Job: hold the front end of a bare battery cell in a toy car. The datum is the axis of a vertical hole in a cross link, at the link's top face; x points to the cell, z up.

- The link is 10 mm wide in x and 7.5 mm thick. Its hole has eight lands 6.8 mm across, with 1.5 mm lobes between them on a 3.2 mm radius.
- The cell is 14.1 to 14.5 mm across and lies along x. Its end face is at x = 5.5 and its axis at z = -0.33.
- Two leads, each 1.3 mm thick, leave the top of the cell at x = 6.5 and 8.1.
- Two beams run along x below, with tops at z = -7.5 and inner edges 5 mm either side of the axis.
- The cell weighs 20 g; its other end is held separately.
- It must go in and out by hand, without tools.
- 20,000 a year.

A ring round the cell's end and a plug in the link do the job in one polypropylene moulding. The mould parts through the plug and the ring's axis, and one slide forms the bore.

The bore is 14.6 mm at its floor, so the largest cell still has 0.1 mm of play. The other end does the holding. The ring is 9 mm long and 17.4 mm outside, which leaves about 1.4 mm of wall and sits 0.05 mm above the beams' inner edges.

The link's side stands at x = 5, just where the lower half of a floor would go. So the cup has a floor, 1.6 mm thick, only above the link; the link itself stops the cell below. A 2.4 mm slot along the top lets both leads out, one behind the other.

The plug is a cross, 6.82 mm across and 10 mm long, with beads that click under the link. A shoulder 2 mm thick and a gusset join it to the ring.

The model, in CadQuery:

```python
"""Cell cup."""

from math import radians, sqrt, tan

import cadquery as cq

DRAFT = 1
BORE_DRAFT = 0.6
BEAM_W = 10
BEAM_T = 7.5
SHOULDER_W = 7.4
HOLE_AF = 6.8
PLUG_AF = HOLE_AF + 0.02  # a finger's press on four of the eight lands, about 15 N a hole
BEAD_AF, BEAD_L, BEAD_W = HOLE_AF + 0.3, 1.2, 1  # clicks into the hole's far mouth, and keeps the plug in
PLUG_BAR, PLUG_CORNER = 3.9, 0.45  # the bar's corners lie 0.02 from the flanks of four lobes, which key the plug
PLUG_RIB, PLUG_L, LEAD_IN = 2, 10, 0.6
SMALL_D, SMALL_PITCH, SMALL_FIRST = 1.8, 5, 2.5  # screw holes in plugs and rods
CELL_D = 14.3
CELL_RING_D = 17.4
CELL_RELIEF = 0.3
CELL_CUP_X, CELL_CUP_L, CELL_CUP_FLOOR, LEAD_SLOT = 5.1, 9, 1.6, 2.4  # the front cup, from its plug
LONG_Y = 10
CELL_AXIS_Z = sqrt((CELL_RING_D / 2) ** 2 - (LONG_Y - BEAM_W / 2) ** 2) + 0.05 - BEAM_T  # from the top of the cross link


def lean(depth):
    return depth * tan(radians(BORE_DRAFT))


def turned(outline):
    """A solid of revolution about the cell's axis through the points (x, radius)."""
    return (
        cq.Workplane("XY", origin=(0, 0, CELL_AXIS_Z))
        .polyline(outline)
        .close()
        .revolve(360, (0, 0, 0), (1, 0, 0))
    )


def through_hole(d, half):
    """Formed by two pins that meet at z = 0."""
    return (
        cq.Workplane("XZ")
        .polyline([(0, -half), (d / 2 + lean(half), -half), (d / 2, 0), (d / 2 + lean(half), half), (0, half)])
        .close()
        .revolve(360, (0, 0, 0), (0, 1, 0))
    )


def bead():
    """A low ramp each way on the edge of a plug's rib."""
    foot = PLUG_AF / 2 - 0.05
    return (
        cq.Workplane("XY")
        .polyline([(-BEAD_L / 2 - 0.2, foot), (BEAD_L / 2 + 0.2, foot), (0.1, BEAD_AF / 2), (-0.1, BEAD_AF / 2)])
        .close()
        .extrude(BEAD_W / 2, both=True)
    )


def plug(length=PLUG_L, pitch=SMALL_PITCH, count=2):
    """A cross-shaped plug from x = 0 to its tip; screw holes along z and beads are placed from the tip."""
    r = PLUG_AF / 2
    side = [(0, r + LEAD_IN), (length - 2 * LEAD_IN, r + LEAD_IN), (length, r - LEAD_IN)]
    outline = [(x, -y) for x, y in side] + side[::-1]
    part = (
        cq.Workplane("YZ")
        .rect(PLUG_BAR, PLUG_AF)
        .extrude(length)
        .union(cq.Workplane("YZ").rect(PLUG_AF, PLUG_RIB).extrude(length))
        .edges("|X")
        .fillet(PLUG_CORNER)
    )
    for plane in ("XY", "XZ"):
        part = part.intersect(cq.Workplane(plane).polyline(outline).close().extrude(PLUG_AF, both=True))
    for k in range(count):
        part = part.cut(through_hole(SMALL_D, r + 0.5).translate((length - SMALL_FIRST - k * pitch, 0, 0)))
    for turn in (0, 180):
        part = part.union(bead().rotate((0, 0, 0), (0, 0, 1), turn).translate((length - SMALL_FIRST, 0, 0)))
    return part


def front_cup_room():
    """The bore, and a slot for the cell's leads."""
    mouth, r = CELL_CUP_X + CELL_CUP_L, (CELL_D + CELL_RELIEF) / 2
    bore = turned(
        [(CELL_CUP_X, 0), (CELL_CUP_X, r), (mouth - LEAD_IN, r + lean(CELL_CUP_L)), (mouth, r + 0.5), (mouth, 0)]
    )
    slot = (
        cq.Workplane("YZ", origin=(mouth, 0, 0))
        .center(0, CELL_RING_D / 2)
        .rect(LEAD_SLOT, CELL_RING_D)
        .extrude(0.4 - CELL_CUP_L, taper=DRAFT)
    )
    return bore.union(slot)


def link_room(half):
    """Room for the link, wider towards both sides of the cup."""
    side = CELL_CUP_X + 0.05
    plan = (
        cq.Workplane("XY")
        .polyline([
            (side - BEAM_W, -half),
            (side + lean(half), -half),
            (side, 0),
            (side + lean(half), half),
            (side - BEAM_W, half),
        ])
        .close()
        .extrude(CELL_RING_D, both=True)
    )
    elevation = (
        cq.Workplane("YZ")
        .polyline([(-half, -CELL_RING_D), (-half, lean(half)), (0, 0), (half, lean(half)), (half, -CELL_RING_D)])
        .close()
        .extrude(2 * BEAM_W, both=True)
    )
    return plan.intersect(elevation)


def make_cell_cup():
    """Rings the cell's front end, and clicks into the cross link, whose side is the lower half of its floor."""
    r, back, mouth = CELL_RING_D / 2, CELL_CUP_X - CELL_CUP_FLOOR, CELL_CUP_X + CELL_CUP_L
    cup = turned([(back, 0), (back + 0.2, r - 0.8), (back + 1, r), (mouth, r), (mouth, 0)])
    cup = cup.cut(link_room(r + 1))
    shoulder_l = back + BEAM_W / 2
    shoulder = (
        cq.Workplane("XZ")
        .center(back + 0.5 - shoulder_l / 2, PLUG_RIB / 2)
        .rect(shoulder_l, PLUG_RIB)
        .extrude(SHOULDER_W / 2, both=True, taper=BORE_DRAFT)
    )
    gusset = (
        cq.Workplane("XZ")
        .polyline([(-PLUG_AF / 2, PLUG_RIB - 0.5), (back + 0.5, PLUG_RIB - 0.5), (back + 0.5, r - 2)])
        .close()
        .extrude(0.7, both=True)
    )
    down_plug = (
        plug(PLUG_L + 0.2)
        .rotate((0, 0, 0), (1, 0, 0), 90)
        .rotate((0, 0, 0), (0, 1, 0), 90)
        .translate((0, 0, 0.2))
    )
    return cup.union(shoulder).union(gusset).union(down_plug).cut(front_cup_room())


result = make_cell_cup()
```
